A shut-off valve for ultra-pure gas closes when a steel diaphragm is pressed on a separate ring round its inlet. Design that ring. Heights are from the floor of its pocket.

- Pocket in the steel body: 7.8 mm across, 0.8 mm deep, with a 4.6 mm inlet through its floor. Gas must not creep underneath.
- The pocket's rim continues as a lip 0.5 mm thick, up to about 1.5 mm; it can be bent inward by 20°.
- Diaphragm: meets the ring at 2.0 mm when shut and stands about 0.5 mm clear when open. The flow needs 9 mm2 there.
- Closing force: 155 N with 10.3 bar in both ports, up to about 320 N without gas.
- Nitrogen, argon, silane and NF3; vacuum; -10 to 60 C. Nothing may shed.
- Life: one million cycles. Quantity: 5,000 a year.

With only 155 N to shut against full gas pressure, the ring needs a soft material and a narrow land. It is turned from PCTFE rod, and both sealing faces are cut, not left as parted.

The land runs from 6.0 to 6.9 mm across, 9.4 mm2, so it gets 155 / 9.4 = 16 MPa. A 0.7 mm chamfer at the bore sets its inner edge. Without it the land would start at 4.6 mm and have 21 mm2, which more than halves the pressure. The chamfer also lengthens the ring gap when open: π x 6 x 0.5 = 9.4 mm2, against 7.2 mm2 at the bare bore.

Above a 0.8 mm straight side, the outside tapers at 20° to lie under the bent lip. The land stands 0.5 mm above that lip, so the diaphragm meets plastic first. A 0.2 mm chamfer leads the underside into the pocket.

Without gas the land sees 320 / 9.4 = 34 MPa. That is high for PCTFE, so creep has to be tested.

The model, in build123d:

```python
"""Seat."""

import math
from build123d import *

PORT_D = 4.6
SEAT_D, SEAT_H, SEAT_CHAMFER = 7.8, 2, 0.2  # the diaphragm meets its top
SEAT_SIDE, SEAT_SLOPE, SEAT_EDGE = 0.8, 20, 0.7  # straight side, cone above it, edge of the bore
SEAT_LAND_D = SEAT_D - 2 * (SEAT_H - SEAT_SIDE) * math.tan(math.radians(SEAT_SLOPE))
UP = (Align.CENTER, Align.CENTER, Align.MIN)


def disc(d, low, high, mode=Mode.ADD):
    with Locations((0, 0, low)):
        Cylinder(d / 2, high - low, align=UP, mode=mode)


def rim(piece, d, z):
    """The circular edges of diameter d at height z."""
    return [e for e in piece.edges().filter_by(GeomType.CIRCLE) if abs(2 * e.radius - d) < 1e-3 and abs(e.arc_center.Z - z) < 1e-3]


with BuildPart() as seat:
    disc(SEAT_D, 0, SEAT_SIDE)
    with Locations((0, 0, SEAT_SIDE)):
        Cone(SEAT_D / 2, SEAT_LAND_D / 2, SEAT_H - SEAT_SIDE, align=UP)
    Hole(PORT_D / 2)
    chamfer(rim(seat, PORT_D, SEAT_H), SEAT_EDGE)
    chamfer(rim(seat, SEAT_D, 0), SEAT_CHAMFER)

result = seat.part
```
